A soft fin-ray finger, one of three on a gripper, curls round fruit of 50 to 85 mm and presses with about 5 N roughly 60 mm above the floor of its holder, or with about 23 N in a jam. The holder gives it a slot 18.2 mm wide with cheeks 9.5 mm high and two M3 screws through them, 19.2 mm apart and 4.5 mm above the floor, and the finger may stand 110 mm tall from that floor. It meets juice and a damp cloth, 600 are needed a year, and the workshop's printers can't take elastomers.

Two skins joined by ribs curl towards whatever presses on one of them from outside, provided that the ribs' ends bend easily. So the six ribs are up to 2 mm thick but neck down to 1 mm at each skin. The skins are 2 mm. The wedge is 29 mm deep at the top of the cheeks and stands 89 mm tall. I estimate 4 to 9 N when it is bent 10 mm; a sample must confirm that, and that the finger survives a jam.

With no elastomer printing, it is moulded in TPU 95A, lying on its side. All windows then run straight through along the mould's opening, with 0.6 degrees of draft from the middle plane, which thins the necks to about 0.8 mm and the skins to 1.8 mm at the finger's sides. The root is cored by a window between the screw holes to avoid a thick lump that would sink.

Ridges 0.3 mm high cross the gripping face and release in the same direction. The back has shallow diamond dimples, which need a slide. The width falls from 18 to 10.5 mm at the tip.

The model, in build123d:

```python
"""Finger."""

import functools
import math
from build123d import *

HOLDER_TOP = 18
ROOT_MID, ROOT_D, ROOT_Z, ROOT_SLOPE = 13, 29, 8.5, 9
ROOT_HOLE_Z, ROOT_HOLE_PITCH, ROOT_HOLES = 13, 6.4, 4
ROOT_HOLE_X = [ROOT_MID + (k - (ROOT_HOLES - 1) / 2) * ROOT_HOLE_PITCH for k in range(ROOT_HOLES)]
ROOT_SCREW_X = (ROOT_HOLE_X[0], ROOT_HOLE_X[-1])
FINGER_W, FINGER_TIP_W, FINGER_TOP, SKIN, FINGER_DRAFT = 18, 10.5, 97.5, 2, 0.6
RIBS, RIB_FIRST, RIB_PITCH, RIB_T, RIB_NECK_T, RIB_NECK_L, RIB_SWELL_L = 6, 30, 11, 2, 1, 3, 1.5
ROOT_BAR_TOP, ROOT_HOLE, TIP_SOLID = 19, 3.1, 5
ROOT_WINDOW_W, ROOT_WINDOW_H, ROOT_WINDOW_R = 12, 6.5, 1  # the root is cored to even walls
ROOT_CORE, ROOT_CORE_OUT, ROOT_CORE_Z = 2.2, 12, 16.4
RIDGES, RIDGE_FROM, RIDGE_PITCH, RIDGE_R, RIDGE_H = 34, 8, 2.1, 1, 0.3
DIMPLE, DIMPLE_PITCH, DIMPLE_DEPTH, DIMPLE_FROM, DIMPLE_ROWS = 2.4, 3.2, 0.22, -7.8, 53


def sin(degrees):
    return math.sin(math.radians(degrees))


def cos(degrees):
    return math.cos(math.radians(degrees))


def root_corners(z, inside=0):
    """The finger's gripping face and its back at a height, or lines so far inside them."""
    half = ROOT_D / 2 + (HOLDER_TOP - z) * math.tan(math.radians(ROOT_SLOPE)) - inside / cos(ROOT_SLOPE)
    return (ROOT_MID - half, z), (ROOT_MID + half, z)


def on_face(way, along, inside=0):
    """A point of the gripping face (-1) or the back (1): along it from the holder's top, and so far inside it."""
    return Vector(ROOT_MID + way * (ROOT_D / 2 - along * sin(ROOT_SLOPE) - inside * cos(ROOT_SLOPE)), HOLDER_TOP + along * cos(ROOT_SLOPE) - inside * sin(ROOT_SLOPE))


def tip_arc(top, inside=0):
    """Three points of the round that closes the wedge at a height: on the gripping side, at the top and on the back's side."""
    radius = (ROOT_MID - root_corners(top, inside)[0][0]) * cos(ROOT_SLOPE) / (1 - sin(ROOT_SLOPE))
    grip, back = root_corners(top - radius * (1 - sin(ROOT_SLOPE)), inside)
    return grip, (ROOT_MID, top), back


def rib_face(z, way):
    """The upper (1) or lower (-1) face of a rib, from the gripping skin to the back: neck, bulge, neck."""
    start, end = root_corners(z + way * RIB_NECK_T / 2, SKIN)
    length = 2 * (ROOT_MID - root_corners(z, SKIN)[0][0])
    neck, swell, bulge = min(RIB_NECK_L, length / 5), min(RIB_SWELL_L, length / 6), min(RIB_T, RIB_NECK_T + length / 9)
    half = [(length / 2 - neck, RIB_NECK_T / 2), (length / 2 - neck - swell, bulge / 2)]
    return [start, *[(ROOT_MID - x, z + way * t) for x, t in half], *[(ROOT_MID + x, z + way * t) for x, t in reversed(half)], end]


def finger_outline():
    with BuildSketch() as outline:
        with BuildLine():
            tip = tip_arc(FINGER_TOP)
            Polyline(tip[0], *root_corners(ROOT_Z), tip[-1])
            ThreePointArc(*tip)
        make_face()
    return outline.sketch


def finger_windows():
    ribs = [RIB_FIRST + k * RIB_PITCH for k in range(RIBS)]
    with BuildSketch() as windows:
        floors = [list(root_corners(ROOT_BAR_TOP, SKIN)), *[rib_face(z, 1) for z in ribs]]
        for floor, z in zip(floors, ribs):
            Polygon(*floor, *reversed(rib_face(z, -1)), align=None)
        with BuildLine():
            tip = tip_arc(FINGER_TOP - TIP_SOLID, SKIN)
            Polyline(tip[0], *floors[-1], tip[-1])
            ThreePointArc(*tip)
        make_face()
        with Locations((ROOT_MID, (ROOT_Z + ROOT_BAR_TOP) / 2)):
            RectangleRounded(ROOT_WINDOW_W, ROOT_WINDOW_H, ROOT_WINDOW_R)
        with Locations(*[(x, ROOT_HOLE_Z) for x in ROOT_SCREW_X]):
            Circle(ROOT_HOLE / 2)
        with Locations((ROOT_MID - ROOT_CORE_OUT, ROOT_CORE_Z), (ROOT_MID + ROOT_CORE_OUT, ROOT_CORE_Z)):
            Circle(ROOT_CORE / 2)
    return windows.sketch


def finger_width(z):
    return FINGER_W - (FINGER_W - FINGER_TIP_W) * max(z - HOLDER_TOP, 0) / (FINGER_TOP - HOLDER_TOP)


@functools.cache
def make_finger():
    """It lies flat: x outward, with the finger's middle at x = 13, and y along the finger, with the holder's floor at y = 8.5; z = 0 is the mould's parting."""
    with BuildPart() as dimple:
        with BuildSketch(Plane.XY.offset(DIMPLE_DEPTH)):
            RegularPolygon(DIMPLE, 4)
        loft([dimple.pending_faces[0], Vertex(0, 0, -DIMPLE_DEPTH)])
    with BuildPart() as finger:
        extrude(finger_outline(), amount=FINGER_W / 2 + 1, taper=FINGER_DRAFT)
        with BuildSketch(), Locations(*[on_face(-1, RIDGE_FROM + k * RIDGE_PITCH, RIDGE_R - RIDGE_H) for k in range(RIDGES)]):
            Circle(RIDGE_R)
        extrude(amount=FINGER_W / 2 + 1, taper=FINGER_DRAFT)
        extrude(finger_windows(), amount=FINGER_W / 2 + 1, dir=(0, 0, 1), taper=-FINGER_DRAFT, mode=Mode.SUBTRACT)
        mirror(about=Plane.XY)
        with BuildSketch(Plane.YZ):
            edge_line = [(z, finger_width(z) / 2) for z in (0, HOLDER_TOP, FINGER_TOP + 2)]
            Polygon(*[(z, -w) for z, w in edge_line], *reversed(edge_line), align=None)
        extrude(amount=2 * ROOT_D, both=True, mode=Mode.INTERSECT)
        spots = []
        for row in range(DIMPLE_ROWS):
            for column in range(-4 + row % 2, 5, 2):
                across = column * DIMPLE_PITCH / 2
                spot = on_face(1, DIMPLE_FROM + row * DIMPLE_PITCH / 2, abs(across) * math.tan(math.radians(FINGER_DRAFT)))
                if abs(across) + DIMPLE / 2 + 0.2 < finger_width(spot.Y) / 2:
                    spots.append(Plane(spot + Vector(0, 0, across), x_dir=(0, 0, 1), z_dir=(cos(ROOT_SLOPE), sin(ROOT_SLOPE), 0)).location)
        with Locations(*spots):
            add(dimple.part, mode=Mode.SUBTRACT)
    return finger.part


result = make_finger()
```
